A below-elbow prosthesis hangs on the wearer's arm by this part, which lies against the skin all day, in sweat. Measured back from the wrist joint, the scanned limb ends at 99 mm, is 62 mm wide over the elbow's condyles at 179 mm and narrows to 52 mm at 196 mm. Around it lies a rigid forearm shell, 66 mm wide inside at 165 mm. At 106 mm the shell has four inner pads about 31 mm from its centreline, and M4 screws come through three of them. Two muscle electrodes, 27 × 18 × 5 mm, touch the skin at about 120 mm on the palm and back sides, each in a 1 mm rubber mount of 36 × 27 mm. A battery fills the forearm up to 92 mm. The hand may carry 32 kg; 400 are needed a year, each for another limb.

No two limbs are alike, so a mould is out: the socket is sintered from PA12 straight from the scan, then tumbled and lacquered for the skin.

The load of 314 N tries to pull it off the arm. Two wings close behind the condyles with (62 − 52) / 2 = 5 mm of undercut a side. Toward the brim the outside fills the shell with 0.2 mm of play, so the shell backs the wings up. A hollow behind each wing's pad keeps the wall even.

Four 10 mm posts bridge the gap from the narrow end to the shell's pads. Three have 5 mm holes, 6 mm deep, for M4 inserts, and take the pull, though not evenly: the two on the little finger's side are only some 8 mm long and much stiffer than the third, and may have to carry 314 / 2 = 157 N each.

The electrode mounts are bonded by their edges to flat seats, and the windows leave 0.5 mm round each electrode so that it can follow the muscle. At the trim line the inside flares over 8 mm to a 1.2 mm edge, so that no corner presses into the arm. In the crook of the elbow the flare is only about 2 mm deep, as a deeper one would thin the wall just ahead of it. By itself it would leave an edge up to 5 mm thick with a nearly square corner against the arm, so there the corner is rounded to a radius of 3 mm. The round runs out over the last few millimetres on each side.

CAD program (build123d, mm):

```python
"""Inner socket.

X is 0 at the wrist and points to the hand, so that places back from the wrist are negative; Y points to the palm side, and Z up, to the index finger's side.
"""

import math
from functools import cache
from build123d import *

ADD, CUT, KEEP = Mode.ADD, Mode.SUBTRACT, Mode.INTERSECT
FOREARM_ROWS = [(-215, -41, 35.6, -32.4, 39), (-165, -37.6, 32.4, -32.2, 38.5), (-140, -37, 32, -32, 38), (-115, -36.6, 31.6, -31.8, 37.5), (-80, -33.5, 30.3, -30.3, 34),
                (-40, -28.5, 27, -27, 28.5), (-2, -24.9, 24.9, -24.9, 24.9)]
FOREARM_WALL = 2.2
TRIM = [(0, 50), (-123, 50), (-139.5, 28.5, 20), (-164, 6, 10), (-179.5, 12, 14), (-193.5, 30, 9), (-212, 5, 14), (-184, -22, 20), (-174, -50), (0, -50)]  # (x, z) of the brim
TRIM_ROLL = 12  # the elbow is rolled so far against the hand
LIP = [(-134, 26), (-144.2, 28.2, 1.5), (-165, 9.6, 12), (-180, 11), (-172, -5), (-134, 10)]  # (x, z); below the front edge the socket stands out of the shell as a strip
SOCKET_ROWS = [(-212, -33.6, 28.4, -27.6, 34.2), (-196, -28.6, 23.4, -27.5, 34), (-179, -33.6, 28.4, -27.3, 33.8), (-165, -32.7, 27.5, -27.2, 33.6), (-143, -28.8, 23.8, -25.6, 32.6),
               (-128, -25.6, 20.6, -23.5, 20), (-117, -23.8, 18.8, -22, 13), (-111, -22.2, 17.2, -20.6, 10.8), (-104, -17.5, 12.5, -16.8, 6.4), (-100, -10, 5, -11, 0.6),
               (-99, -4.5, -0.5, -7, -3.4)]
SOCKET_WALL, SOCKET_PLAY = 2, 0.2
BRIM_EDGE, BRIM_FLARE, BRIM_SET_BACK = 1.2, 8, 0.3  # the socket flares over this width to a thin edge, which lies just inside the shell's
FLARE_DEPTHS = [(-220, 12), (-165, 10), (-138, 2), (-128, 0), (0, 0)]  # (x, its greatest depth)
CROOK, CROOK_TILT = (-136.94, -1.1, 31.34), 37.5  # the brim's inner corner in the crook of the elbow, and the tilt of its edge, both rolled with the elbow
CROOK_ROUND = [(-0.4, 3), (0.18, 1.4), (0.54, 0.71), (1.07, 0.13), (1.73, -0.29), (5, -1.81)]  # (depth under the edge, height over the corner): a radius of 3 mm
SLEEVE = [(-121, 50), (-135.5, 21), (-159, -3), (-165, -50), (-220, -50), (-220, 50)]  # (x, z); here the socket nests in the shell, and closes it
WING_HOLLOW, WING_HOLLOW_W = ((-193.5, 10), (-191.5, 3)), 9  # behind each wing's pad, it keeps the wall even
POST_X, POST_D, POST_TURNS = -106, 10, (67, -63, -150, 160)  # posts stay the socket's end in the shell, and all but the first take a screw
POST_INSERT_D, POST_INSERT_LENGTH = 5, 5  # short M4 inserts, whose holes end well clear of the limb
ELECTRODE, ELECTRODE_X, ELECTRODE_CORNER, ELECTRODE_RIM, ELECTRODE_PROUD = (27, 18, 5), -121, 4, 2.1, 0.5
MOUNT_MARGIN = 4.5


def outline(points, grow=0):
    """A sketch through corners (x, y) or (x, y, radius), grown outward if asked."""
    corners = [Vector(*p[:2]) for p in points]
    if sum(a.cross(b).Z for a, b in zip(corners, corners[1:] + corners[:1])) < 0:
        return outline(points[::-1], grow)
    turns = []
    for before, corner, after, given in zip(corners[-1:] + corners, corners, corners[1:] + corners, points):
        come, go = (corner - before).normalized(), (after - corner).normalized()
        half = math.atan2(come.cross(go).Z, come.dot(go)) / 2
        out = (come + go).normalized().cross(Vector(0, 0, 1))
        corner += out * grow / math.cos(half)
        radius = math.copysign(given[2], half) + grow if len(given) == 3 else 0
        reach = radius * math.tan(half)
        turns.append([corner - come * reach, corner - out * radius * (1 / math.cos(half) - 1), corner + go * reach] if radius else [corner])
    with BuildSketch(mode=Mode.PRIVATE) as sketch:
        with BuildLine():
            for this, following in zip(turns, turns[1:] + turns):
                if len(this) == 3:
                    ThreePointArc(*this)
                Line(this[-1], following[0])
        make_face()
    return sketch.sketch


def oblong(a, b, width):
    """A sketch of a round-ended bar from a to b."""
    with BuildSketch(mode=Mode.PRIVATE) as sketch:
        SlotCenterPoint(((a[0] + b[0]) / 2, (a[1] + b[1]) / 2), b, width)
    return sketch.sketch


def rectangle(x0, x1, y0, y1, radius=0):
    return outline([(x, y, radius) if radius else (x, y) for x, y in ((x0, y0), (x1, y0), (x1, y1), (x0, y1))])


def pad(sketch, start, end, mode=ADD, plane=Plane.XY, taper=0):
    """Extrudes a sketch from one height over the plane to another."""
    return extrude(plane.offset(start) * sketch, abs(end - start), dir=plane.z_dir * math.copysign(1, end - start), taper=taper, mode=mode, clean=False)


def boss(places, d, start, end, plane=Plane.XY, mode=ADD, taper=0):
    with BuildSketch(mode=Mode.PRIVATE) as sketch:
        with Locations(*places):
            Circle(d / 2)
    return pad(sketch.sketch, start, end, mode, plane, taper)


def drill(places, d, start, end, plane=Plane.XY, taper=0):
    return boss(places, d, start, end, plane, CUT, taper)


def polar(radius, degrees, about=(0, 0)):
    return about[0] + radius * math.cos(math.radians(degrees)), about[1] + radius * math.sin(math.radians(degrees))


def even(rows, count, sizes=5):
    """Rows at even steps, on curves through the given ones that never overshoot."""
    steps = [math.hypot(b[0] - a[0], max(abs(v - u) for u, v in zip(a[1:sizes], b[1:sizes]))) for a, b in zip(rows, rows[1:])]
    rates = [[(v - u) / h for u, v in zip(a, b)] for a, b, h in zip(rows, rows[1:], steps)]
    slopes = [rates[0], *([2 * p * q / (p + q) if p * q > 0 else 0 for p, q in zip(a, b)] for a, b in zip(rates, rates[1:])), rates[-1]]
    out = []
    for i in range(count):
        s, k = i * sum(steps) / (count - 1), 0
        while k < len(steps) - 1 and s > steps[k]:
            s, k = s - steps[k], k + 1
        t, h = s / steps[k], steps[k]
        out.append([(1 + 2 * t) * (1 - t) ** 2 * a + t * (1 - t) ** 2 * h * p + t * t * (3 - 2 * t) * b + t * t * (t - 1) * h * q
                    for a, b, p, q in zip(rows[k], rows[k + 1], slopes[k], slopes[k + 1])])
    return out


def oval(below, above, count, turns=None):
    """Points (u, v) round a unit section, or at those turns from +u; fullness 2 is a circle and 6 nearly a square, below and above u = 0."""
    for degrees in turns or [180 + 360 * (k + 0.5) / count for k in range(count)]:
        u, v = polar(1, degrees)
        full = above if u > 0 else below
        size = (abs(u) ** full + abs(v) ** full) ** (1 / full)
        yield u / size, v / size


def section(x, y0, y1, z0, z1, below=2, above=2, arch=0, count=20, turns=None):
    return [Vector(x, (y0 + y1 + u * (y1 - y0)) / 2 + arch * v * v, (z0 + z1 + v * (z1 - z0)) / 2) for u, v in oval(below, above, count, turns)]


def inset(rings, depth):
    """Moves each point within its section until it lies depth(ring, point) under the surface."""
    out = []
    for i, ring in enumerate(rings):
        middle = sum(ring, Vector()) / len(ring)
        normal = (ring[0] - middle).cross(ring[len(ring) // 4] - middle).normalized()
        moved = []
        for k, point in enumerate(ring):
            around = ring[(k + 1) % len(ring)] - ring[k - 1]
            along = rings[min(i + 1, len(rings) - 1)][k] - rings[max(i - 1, 0)][k]
            inward = normal.cross(around).normalized()
            moved.append(point + inward * depth(i, k) / max(abs(inward.dot(along.cross(around).normalized())), 0.5))
        out.append(moved)
    return out


def hoop(ring):
    """Two splines that close smoothly through the points."""
    count, edges = len(ring), []
    for first, last in ((0, count // 2), (count // 2, count)):
        ways = [((ring[(k + 1) % count] - ring[k - 1]) * 8 - (ring[(k + 2) % count] - ring[k - 2])) / 12 for k in (first, last)]
        edges.append(Edge.make_spline([ring[k % count] for k in range(first, last + 1)], ways, parameters=list(range(last - first + 1)), scale=False))
    return Wire(edges)


def lofted(rings, wall=0):
    return Solid.make_loft([hoop(ring) for ring in (inset(rings, lambda i, k: wall) if wall else rings)])


@cache
def forearm_skin(wall=0):
    return lofted([section(*row) for row in even(FOREARM_ROWS, 14)], wall)


def row_at(rows, x):
    a, b = next(pair for pair in zip(rows, rows[1:]) if pair[1][0] >= x)
    return [u + (v - u) * (x - a[0]) / (b[0] - a[0]) for u, v in zip(a, b)]


def on_wall(rows, x, degrees):
    """A place on a forearm wall with Z pointing outward, so many degrees from the top toward the palm side."""
    y0, y1, z0, z1 = row_at(even(rows, 60), x)[1:]
    v, u = polar(1, degrees)
    radius = 1 / math.hypot(2 * u / (y1 - y0), 2 * v / (z1 - z0))
    return Pos(x, (y0 + y1) / 2, (z0 + z1) / 2) * Rot(-degrees, 0, 0) * Pos(0, 0, radius)


POST_PLACES = [on_wall(FOREARM_ROWS, POST_X, degrees) * Pos(0, 0, -0.3) for degrees in POST_TURNS]
SOCKET_SCREW_PLACES = POST_PLACES[1:]
ELECTRODE_PLACES = [Pos(0, 0, 1) * on_wall(SOCKET_ROWS, ELECTRODE_X, 90 * side) * Rot(0, 12, 14 * side) * Pos(0, 0, -ELECTRODE_PROUD) for side in (1, -1)]
SOCKET_PAD = 2.9
ELBOW = Plane(Rot(TRIM_ROLL, 0, 0) * Plane.XZ.location)  # the plane in which the arm bends


def electrode_outline(more=0):
    half_length, half_width = (size / 2 + more for size in ELECTRODE[:2])
    return rectangle(-half_length, half_length, -half_width, half_width, ELECTRODE_CORNER + more)


def socket_rings():
    """The room for the limb, which opens like a bell toward the trim line."""
    trim, shell_rows, rings = outline(TRIM).face(), even(FOREARM_ROWS, 60), []
    for row in even(SOCKET_ROWS, 44):
        x, y0, y1, z0, z1 = row_at(shell_rows, row[0])
        wall, ring = FOREARM_WALL + SOCKET_PLAY + BRIM_EDGE, []
        for point, edge in zip(section(*row, count=48), section(x, y0 + wall, y1 - wall, z0 + wall, z1 - wall, count=48)):
            place = Vector(*list(ELBOW.to_local_coords(edge))[:2])
            inside = trim.outer_wire().distance_to(place) * (1 if trim.is_inside(place) else -1)
            share = (1 + math.cos(math.pi * min(max((inside + 1) / (BRIM_FLARE + 1), 0), 1))) / 2
            ring.append(point + (edge - point) * share * min(1, row_at(FLARE_DEPTHS, x)[1] / (edge - point).length))
        rings.append(ring)
    return rings


plain, room = [section(*row) for row in even(SOCKET_ROWS, 30)], lofted(socket_rings())
ahead = [[point + Vector(SOCKET_WALL * (i / 29) ** 16, 0, 0) for point in ring] for i, ring in enumerate(plain)]  # gives the closed end its wall
with BuildPart() as cup:
    add(lofted(ahead, -SOCKET_WALL))
    pad(outline(SLEEVE, -0.5) - oblong(*WING_HOLLOW, WING_HOLLOW_W + 1), -60, 60, CUT, ELBOW)
with BuildPart() as part:
    add(forearm_skin(FOREARM_WALL + SOCKET_PLAY))
    pad(outline(SLEEVE) - oblong(*WING_HOLLOW, WING_HOLLOW_W), -60, 60, KEEP, ELBOW)
    add(cup.part)
    pad(outline(TRIM, -BRIM_SET_BACK) + outline(LIP), -60, 60, KEEP, ELBOW)
    for place in POST_PLACES:
        boss([(0, 0)], POST_D, -SOCKET_PAD - 24, -SOCKET_PAD, Plane(place))
    for place in SOCKET_SCREW_PLACES:
        drill([(0, 0)], POST_INSERT_D, -SOCKET_PAD - POST_INSERT_LENGTH - 1, 0, Plane(place))
    for place in ELECTRODE_PLACES:
        pad(electrode_outline(MOUNT_MARGIN + 0.2), -6, ELECTRODE_RIM + 0.1, plane=Plane(place))
        pad(electrode_outline(MOUNT_MARGIN + 0.3), ELECTRODE_RIM, ELECTRODE[2], CUT, Plane(place))
        pad(electrode_outline(0.5), -8, ELECTRODE[2], CUT, Plane(place))
    add(room, mode=CUT)
    # Rounds the thick edge in the crook; the cutter's oval follows the corner, and leaves it at both sides
    crook_round = Solid.make_loft([hoop(section(depth, -18.5, 18.5, -18, height)) for depth, height in CROOK_ROUND], ruled=True)
    add(Rot(TRIM_ROLL, 0, 0) * Pos(*CROOK) * Rot(0, CROOK_TILT, 0) * crook_round, mode=CUT)

result = part.part
```
